- Centres a coil spring on the adjusting nut of a floating brush head. Turning the nut sets the brush's load.
- Datum: the nut's flat face, 10 mm across flats.
- An M6 screw runs through nut and seat, and ends 17 mm into the spring.
- Springs: 16 mm outside, of 1.6 or 1.2 mm wire; the same seat serves both.
- Load up to 65 N. The spring stays compressed, but its far end swings with the head.
- Water and grit, no grease.
- 800 a year.

The nut turns under load while the spring should stand still, so the seat has to slide without grease. Acetal does that, and it doesn't corrode. The load is small: the nut bears on a ring from the bore's chamfer, 7.2 mm across, to the edge of its own flat face, at least 8.9 mm across. 65 N on these 21.5 mm² is 3 MPa.

It is a plain turned piece, 6 mm long. A flange of 18 mm, 2 mm thick, carries the whole end coil. A 12.4 mm spigot reaches 4 mm into the spring. The spring of thicker wire is 12.8 mm inside, so it has 0.2 mm of room all round; the thinner one has 0.6. The 6.2 mm bore slides freely along the M6 screw.

The part in FreeCAD (millimetres):

```python
"""Spring seat."""

import FreeCAD as App
import Part
from FreeCAD import Vector

EDGE = 0.5  # lead-in chamfer
SPRING_SEAT, SPRING_SEAT_BORE = [(18, 2), (12.4, 4)], [(6.2, 6)]


def contour(steps, bore=False, edge=EDGE):
    """Radius and height along a stepped outside or bore, with a lead-in on every open corner."""
    sign, points, z = 1 if bore else -1, [], 0
    for k, (d, l) in enumerate(steps):
        r = d / 2
        is_open = lambda i: not 0 <= i < len(steps) or sign * (steps[i][0] - d) > 0
        points += [(r + sign * edge, z), (r, z + edge)] if is_open(k - 1) else [(r, z)]
        points += [(r, z + l - edge), (r + sign * edge, z + l)] if is_open(k + 1) else [(r, z + l)]
        z += l
    return points


def half_section(points):
    corners = [Vector(r, 0, z) for r, z in points]
    return Part.Face(Part.makePolygon(corners + corners[:1]))


def turned(outside, bore, edge=EDGE):
    inside = contour(bore, True, edge)[::-1]
    return half_section(contour(outside, edge=edge) + inside)


seat = turned(SPRING_SEAT, SPRING_SEAT_BORE).revolve(Vector(0, 0, 0), Vector(0, 0, 1), 360)

result = seat
Part.show(result)
```
